This plate carries the right ends of a breaker mechanism's shafts, indoors. Positions, y/z in mm: rearward from the cover's face, up from the feet.

- Camshaft bush Ø20: 8/86. Trip bearing Ø14: 14/216.
- Shafts Ø10: 66/78, 23/173, -25/142, -25/187.
- Spring anchor Ø10: 184.9/37.2, 1.4 kN rearward, in a tunnel, z 14–61.
- M6 posts: -32/47, 58/258, -29/220, 61.9/47.9, 55.3/132, 15/24.
- Fixed pins: Ø8 42/301; Ø5 28/23; Ø4 4.9/172.3; Ø3 -3.6/126.8, -8.5/220.5, 2/165.3.
- M3 screws: 29/266, 43/266.
- Swinging pins (Ø, radius, centre, angles from rear towards up), first three stopped here: 8, 17, 23/173, 61–122°; 3, 11, -25/187, 258–282°; 4, 24, -25/187, 336–360°; 3, 16.2, -25/142, 239–250°.
- Pole shaft Ø20, already fitted: 57/198. Sleeve Ø12, inserted last: 60.9/166.2.
- Wall: y 83, M6 threads 15 mm right of inner face, z 147, 252.
- Pad of the pole shaft's bearing, on the wall: face y 71, z 171–225, from 3.5 mm right of inner face.
- Shelf, 4 mm: underside z 226, rear y 28.

3,000 yearly.

One sheet holds every shaft, so their distances don't depend on how parts are joined. With this many holes and 3,000 a year, I laser cut it from 4 mm mild steel, bend it and zinc plate it. A laser holds only about 0.1 mm, so the bores for the bush, the bearing, the shafts, the spring anchor and the fixed pins are cut 0.3 mm small, and reamed after plating.

- **Wall:** two tabs, 22 mm high, are bent outward from the rear edge and take the M6 screws.
- **Spring anchor:** a tail 28 mm high runs back into the tunnel with the anchor at mid-height. Beside the hole it carries 1400/((28 − 10) × 4) = 19 MPa.
- **Pole shaft:** it is already in place, so its 21 mm slot is open to the rear and the plate slides on from the front. A 13 mm hole lets the 12 mm sleeve in afterwards.
- **Swinging pins:** they run in curved slots. The ends of three of these are the stops, which saves separate ones.
- **Shelf:** it lies on the top edge at z 226. A slot 4.4 mm high hooks over its last 6 mm and holds its rear down without screws. 4 mm sheet may be 0.2 mm thicker than that, and wouldn't enter a slot of 4.1 mm; at 4.4 mm, 0.2 mm is left for the laser's 0.1 mm and the zinc. The left plate hooks over the same shelf, so I ask its designer for a slot of 4.4 mm too.

The model, in FreeCAD:

```python
"""Right plate."""

import math
import FreeCAD as App
import Part
from FreeCAD import Vector


def polar(radius, angle):
    return Vector(0, radius * math.cos(math.radians(angle)), radius * math.sin(math.radians(angle)))


def heading(p):
    return math.degrees(math.atan2(p.z, p.y))


def turned(p, about, angle):
    return about + App.Rotation(Vector(1, 0, 0), angle).multVec(p - about)


def swing(centre, start, end):
    """The angle about the centre from start to end."""
    a, b = start - centre, end - centre
    return math.degrees(math.atan2(a.cross(b).x, a.dot(b)))


def meet(a, from_a, b, from_b, hand):
    """The point at these distances from a and b, left (1) or right (-1) of the line from a to b."""
    span = (b - a).Length
    return a + polar(from_a, heading(b - a) + hand * math.degrees(math.acos((from_a**2 + span**2 - from_b**2) / (2 * from_a * span))))


def asin(ratio):
    return math.degrees(math.asin(ratio))


UNDER = 0.02
CASE_FRONT = 57
WALL_Y = 83
PIN_D = 8
POLE_SHAFT = Vector(0, CASE_FRONT, 198)
ARM = 32
ARM_ANGLE = -83
SHAFT_SWING = 51.5
ARM_OPEN, ARM_SHUT = (POLE_SHAFT + polar(ARM, ARM_ANGLE + turn) for turn in (0, SHAFT_SWING))
POLE_SHAFT_D = 20
SADDLE_T = 14
SADDLE_Y = CASE_FRONT + SADDLE_T
OPENING_ANCHOR = Vector(0, 42, 301)
PLATE_IN = 34
PLATE_T = 4
PLATE_FRONT = -35
TAB_X, TAB_Z = 49, (147, 252)
FRAME_SPACERS = (Vector(0, -32, 47), Vector(0, 58, 258))
FRONT_BAR = Vector(0, -29, 220)
SHELF_Z = 226
SHELF_T = 4
SHELF_REAR = 28
BUSH_D = 20
CAMSHAFT = Vector(0, 8, 86)
CHARGE_PITCH, DWELL = (28, 48), 57  # of the rollers' centres from the camshaft
ROCKER = Vector(0, 66, 78)
ROCKER_ARM = 42
ROCKER_ROLLER, ROLLER_CHARGED = (meet(CAMSHAFT, r, ROCKER, ROCKER_ARM, -1) for r in CHARGE_PITCH)
ROCKER_SWING = swing(ROCKER, ROCKER_ROLLER, ROLLER_CHARGED)
SPRING_EYE = ROCKER + polar(ROCKER_ARM, -90 - ROCKER_SWING / 2)
GUIDE_SHOULDER = 13
SEAT_T = 5
CLOSING_LENGTH = 100
GUIDE_REACH = GUIDE_SHOULDER + 2 * SEAT_T + CLOSING_LENGTH + 6
SPRING_ANCHOR = SPRING_EYE + Vector(0, GUIDE_REACH, 0)
RAIL_SCREWS = (Vector(0, 29, 266), Vector(0, 43, 266))
HATCHET = Vector(0, 23, 173)
HATCHET_ARM = 32
CURVED_LINK = 98.5
MAIN_LINK = 72.4
ROLLER_TRIPPED, ROLLER_SHUT = (meet(CAMSHAFT, DWELL, arm, MAIN_LINK, -1) for arm in (ARM_OPEN, ARM_SHUT))
PIN_TRIPPED, PIN_LATCHED = (meet(HATCHET, HATCHET_ARM, roller, CURVED_LINK, -1) for roller in (ROLLER_TRIPPED, ROLLER_SHUT))
HATCHET_SWING = swing(HATCHET, PIN_LATCHED, PIN_TRIPPED)
TRIP_SHAFT, CLOSE_SHAFT, PROP = Vector(0, 14, 216), Vector(0, -25, 187), Vector(0, -25, 142)
PIVOT_D = 10
LATCH_TURN = 17
LATCH_RANGE = 24
PROP_SWING = 9
RESET_TURN = 1.5
HATCHET_OVERRUN = 4  # tripped, it swings on this far to its stop
NEEDLE_D = 14
HATCHET_STOP = HATCHET + polar(17, 118)
PROP_HOOK = Vector(0, -31, 127)
PROP_HOOK_RESET = turned(PROP_HOOK, PROP, RESET_TURN)
LATCH_SPRING = 24
PROP_ANCHOR = PROP_HOOK_RESET + Vector(0, LATCH_SPRING + 3, 0)
PUMP_ARM = 24
PUMP_PIN = 4
PUMP_PIVOT, PUMP_HOOK, PUMP_TAIL = CLOSE_SHAFT + Vector(0, PUMP_ARM, 0), Vector(0, -7.5, 6.5), Vector(0, 9, -2.5)
PUMP_ANCHOR = PUMP_PIVOT + PUMP_HOOK + Vector(0, 0, LATCH_SPRING + 3)
DOG_HOOK = CLOSE_SHAFT + polar(11, -78)
DOG_ANCHOR = DOG_HOOK + polar(LATCH_SPRING + 3, -24)
KNOCK_OFF = turned(PUMP_PIVOT + PUMP_TAIL - Vector(0, 0, PUMP_PIN / 2), CLOSE_SHAFT, -LATCH_TURN - 1.5)
HANDLE_SWING = 55
HANDLE_TAIL = -23
PILLAR_CIRCLE = 66
PILLARS = (*(CAMSHAFT + polar(PILLAR_CIRCLE, a) for a in (HANDLE_TAIL - asin(14 / PILLAR_CIRCLE), HANDLE_TAIL + HANDLE_SWING + asin(14 / PILLAR_CIRCLE))), Vector(0, 15, 24))
HANDLE_ANCHOR = Vector(0, 28, 23)


def discs(d, *spots):
    """Round holes through the plate."""
    return [Part.makeCylinder(d / 2, PLATE_T, p, Vector(1, 0, 0)) for p in spots]


def outline(*corners):
    """A polygon in XY; a corner's third number is its radius."""
    points = [Vector(c[0], c[1], 0) for c in corners]
    edges = []
    first = last = None
    for i, (p, corner) in enumerate(zip(points, corners)):
        start = end = p
        arc = None
        if len(corner) == 3:
            radius = corner[2]
            back = (points[i - 1] - p).normalize()
            ahead = (points[(i + 1) % len(points)] - p).normalize()
            half = back.getAngle(ahead) / 2
            reach = radius / math.tan(half)
            start, end = p + back * reach, p + ahead * reach
            middle = p + (back + ahead).normalize() * (radius / math.sin(half) - radius)
            arc = Part.Arc(start, middle, end).toShape()
        if last is None:
            first = start
        else:
            edges.append(Part.LineSegment(last, start).toShape())
        if arc:
            edges.append(arc)
        last = end
    edges.append(Part.LineSegment(last, first).toShape())
    return Part.Face(Part.Wire(edges))


def arc_slot(centre, start, sweep, width):
    """A curved slot through the plate."""
    way = polar(width / 2, heading(start - centre))
    tip = polar(width / 2, heading(start - centre) + math.copysign(90, sweep))
    outer, inner = start + way, start - way
    outer_end, tip_end, inner_end = (turned(p, centre, sweep) for p in (outer, start + tip, inner))
    arcs = [
        Part.Arc(outer, turned(outer, centre, sweep / 2), outer_end),
        Part.Arc(outer_end, tip_end, inner_end),
        Part.Arc(inner_end, turned(inner, centre, sweep / 2), inner),
        Part.Arc(inner, start - tip, outer),
    ]
    return Part.Face(Part.Wire([a.toShape() for a in arcs])).extrude(Vector(PLATE_T, 0, 0))


def stop_slot(centre, pin, d, first, last=0):
    """A slot whose ends stop a pin at these turns about the centre."""
    play = asin(0.48 / (pin - centre).Length)
    return arc_slot(centre, turned(pin, centre, first + play), last - first - 2 * play, d + 1)


# x = 0 is the inner face
slot, top, rear = SHELF_Z + SHELF_T + 0.4, OPENING_ANCHOR.z + 10, SADDLE_Y - 0.5  # the shelf's sheet may be 0.2 too thick
right = outline((-41, 38, 5), (5, 38, 3), (5, 15, 5), (40, 15, 5), (55, 23, 5), (197, 23, 6), (197, 51, 6), (81, 51, 5), (81, 126, 2), (73, 126, 2),
                (73, 163), (rear, 166), (rear, 228), (73, 231), (73, 268, 5), (48, top, 5), (22, top, 5), (22, slot), (SHELF_REAR + 0.2, slot), (SHELF_REAR + 0.2, SHELF_Z), (PLATE_FRONT, SHELF_Z),
                (PLATE_FRONT, 135, 2), (-41, 131, 2)).extrude(Vector(0, 0, PLATE_T))
right.Placement = App.Placement(Vector(0, 0, 0), App.Rotation(Vector(1, 1, 1), 120))  # x to y, y to z

tabs, holes = [], []
for z in TAB_Z:
    tab = outline((PLATE_T, 70), (PLATE_T, WALL_Y - PLATE_T, PLATE_T), (26, WALL_Y - PLATE_T), (26, WALL_Y), (0, WALL_Y, 2 * PLATE_T), (0, 70))
    tabs.append(tab.translated(Vector(0, 0, z - 11)).extrude(Vector(0, 0, 22)))
    holes.append(Part.makeCylinder(6.6 / 2, PLATE_T, Vector(TAB_X - PLATE_IN, WALL_Y - PLATE_T, z), Vector(0, 1, 0)))
right = right.multiFuse(tabs).removeSplitter()

# the pole shaft's slot, open to the rear
r = POLE_SHAFT_D / 2 + 0.5
low, high = POLE_SHAFT - Vector(0, 0, r), POLE_SHAFT + Vector(0, 0, r)
sides = Part.makePolygon([low, low + Vector(0, 30, 0), high + Vector(0, 30, 0), high])
end = Part.Arc(high, POLE_SHAFT - Vector(0, r, 0), low).toShape()
holes.append(Part.Face(Part.Wire(sides.Edges + [end])).extrude(Vector(PLATE_T, 0, 0)))

holes += discs(BUSH_D, CAMSHAFT)
holes += discs(NEEDLE_D - UNDER, TRIP_SHAFT)
holes += discs(PIVOT_D, ROCKER, HATCHET, PROP, CLOSE_SHAFT, SPRING_ANCHOR)
holes += discs(13, ARM_OPEN)  # the sleeve goes in through here
holes += discs(8, OPENING_ANCHOR)
holes += discs(6.6, FRONT_BAR, *FRAME_SPACERS)
holes.append(stop_slot(HATCHET, HATCHET_STOP, PIN_D + UNDER, -HATCHET_SWING - RESET_TURN, HATCHET_OVERRUN))

holes += discs(6.6, *PILLARS)
holes += discs(3, PROP_ANCHOR, PUMP_ANCHOR, DOG_ANCHOR, *RAIL_SCREWS)
holes += discs(5, HANDLE_ANCHOR)
holes += discs(PUMP_PIN - UNDER, KNOCK_OFF)
for pin, d in ((DOG_HOOK, 3), (PUMP_PIVOT, PUMP_PIN)):
    holes.append(stop_slot(CLOSE_SHAFT, pin, d, -LATCH_RANGE))
holes.append(arc_slot(PROP, PROP_HOOK_RESET, -PROP_SWING - RESET_TURN, 4.5))  # the pin of the prop's spring passes clear

for hole in holes:
    right = right.cut(hole)

result = right.removeSplitter()
Part.show(result)
```
